This plate shuts the 200 mm port of a vacuum gate valve. Distances count from the valve's middle plane and the bore's axis, gate shut.

- Port seat: a flat ring, 201 to 219 mm in diameter, 16 mm out.
- Seal: FKM O-ring, 202.8 × 3.53 mm. It must stay in the plate as the gate opens.
- Eight hardened ramp seats, 20.04 mm across, push from behind. Their backs lie 12 mm out, their centres on a 160 mm circle, 22.5° off the axes, all shifted 5 mm up.
- Two 7.9 mm guide pins, 42 mm above and below centre, end 12 mm out.
- A central M4 screw, reaching 4 mm in, pulls inward with 141 N.

To open, the plate draws in 1.8 mm, clears roller cages that reach 6.1 mm out, and slides between tracks 222 mm apart.

Design for 1.2 bar from either side, 4.1 kN, plus 3.3 kN from the seal. Ultra-high vacuum, no grease, 150 °C bake; 300 a year.

Both faces are set by neighbours. The inner face lies 8 mm from the middle plane, so it clears the cages by 0.1 mm when drawn in. The outer face lies at 15.8 mm, 0.2 mm short of the seat. That makes a 304 disc 7.8 mm thick; at 218 mm across it has 2 mm to each track.

The O-ring groove is 2.5 mm deep. With the 0.2 mm gap the ring has 2.7 mm of room, a squeeze of (3.53 − 2.7)/3.53 = 23.5%. The groove is a dovetail, about 3.1 mm wide at its lips, so the ring cannot pull out. A 6.6 mm hole lets the cutter in, and a 4 mm one vents the groove.

The disc is turned from a laser blank, then pockets and dovetail are milled. The seat pockets leave 3.8 mm, the two small pin pockets 1.8 mm. A plain 3.8 mm disc would see 3 × 3.3 × 0.12 × 104²/(8 × 3.8²) = 111 MPa. The M4 hole stops 1 mm short of the outer face, as a through hole would leak.

CAD program (OpenSCAD, mm):

```openscad
// Sealing plate. z counts outward from its inner face, 8 mm from the valve's middle plane; y is up.

$fn = 96;
FINE = 360;  // facets of the large circles
eps = 0.01;

PLATE_D = 218;
PLATE_T = 8;
SEAL_GAP = 0.2;  // the ring is squeezed 23%, and 29% with the plate on the seat
PLATE_CHAMFER = 0.5;
GATE_RING = 205;
GATE_CORD = 3.53;
DOVETAIL = [2.9, 6.4, 2.5];  // 55 degree groove: mouth, floor, depth
LIP_BREAK = 0.2;
DROP_HOLE = 6.6;
GROOVE_VENT_D = 4;
GROOVE_VENT_R = 99.5;
GROOVE_VENT_ANGLE = -80;
LOCK_CIRCLE = 160;
LOCK_PAIRS = 8;
RAMP_D = 20;
RAMP_T = 4;
LAND = 5;
DOWEL = 8;
DOWELS = [[0, -42], [0, 42]];
DOWEL_DEEP = 6;
RETAINER_TAP = [4, 3.3, 5.7, 6.8];  // thread, tap drill, thread depth, drilled depth

function polar(length, angle) = [length * cos(angle), length * sin(angle)];

// Evenly spaced places that straddle the axes.
function circle_of(d, count) = [for (k = [0 : count - 1]) polar(d / 2, (k + 0.5) * 360 / count)];

LOCKS = circle_of(LOCK_CIRCLE, LOCK_PAIRS);
RAMPS = [for (p = LOCKS) p + [0, LAND]];

GATE_T = PLATE_T - SEAL_GAP;
GATE_R = (GATE_RING + GATE_CORD) / 2;
GATE_FLOOR = GATE_T - DOVETAIL[2];
GATE_GROOVE = [
    [GATE_R - DOVETAIL[0] / 2, GATE_T],
    [GATE_R - DOVETAIL[1] / 2, GATE_FLOOR],
    [GATE_R + DOVETAIL[1] / 2, GATE_FLOOR],
    [GATE_R + DOVETAIL[0] / 2, GATE_T]
];
LIP_W = DOVETAIL[0] / 2 + LIP_BREAK;
GATE_LIPS = [
    [GATE_R - LIP_W, GATE_T + eps],
    [GATE_R - LIP_W, GATE_T],
    [GATE_R, GATE_T - LIP_W],
    [GATE_R + LIP_W, GATE_T],
    [GATE_R + LIP_W, GATE_T + eps]
];

// The room of a blind tapped hole, from z = 0 up.
module tapped(d, core, deep, drilled) {
    translate([0, 0, -eps]) {
        cylinder(d = d, h = deep + eps);
        cylinder(d = core, h = drilled + eps);
    }
}

// A gate plate with the pockets for the seats and the locating pins in its inner face.
module disc(thick) {
    r = PLATE_D / 2;
    c = PLATE_CHAMFER;
    difference() {
        rotate_extrude($fn = FINE)
            polygon([[0, 0], [r - c, 0], [r, c], [r, thick - c], [r - c, thick], [0, thick]]);
        for (p = RAMPS)
            translate([p[0], p[1], -eps])
                cylinder(d = RAMP_D, h = RAMP_T + eps);
        for (p = DOWELS)
            translate([p[0], p[1], -eps])
                cylinder(d = DOWEL, h = DOWEL_DEEP + eps);
    }
}

difference() {
    disc(GATE_T);
    rotate_extrude($fn = FINE)
        union() {
            polygon(GATE_GROOVE);
            polygon(GATE_LIPS);
        }
    tapped(RETAINER_TAP[0], RETAINER_TAP[1], RETAINER_TAP[2], RETAINER_TAP[3]);
    // one lets the cutter in, the other vents the groove
    for (hole = [[DROP_HOLE, GATE_R], [GROOVE_VENT_D, GROOVE_VENT_R]])
        translate(concat(polar(hole[1], GROOVE_VENT_ANGLE), [GATE_FLOOR]))
            cylinder(d = hole[0], h = DOVETAIL[2] + eps);
}
```
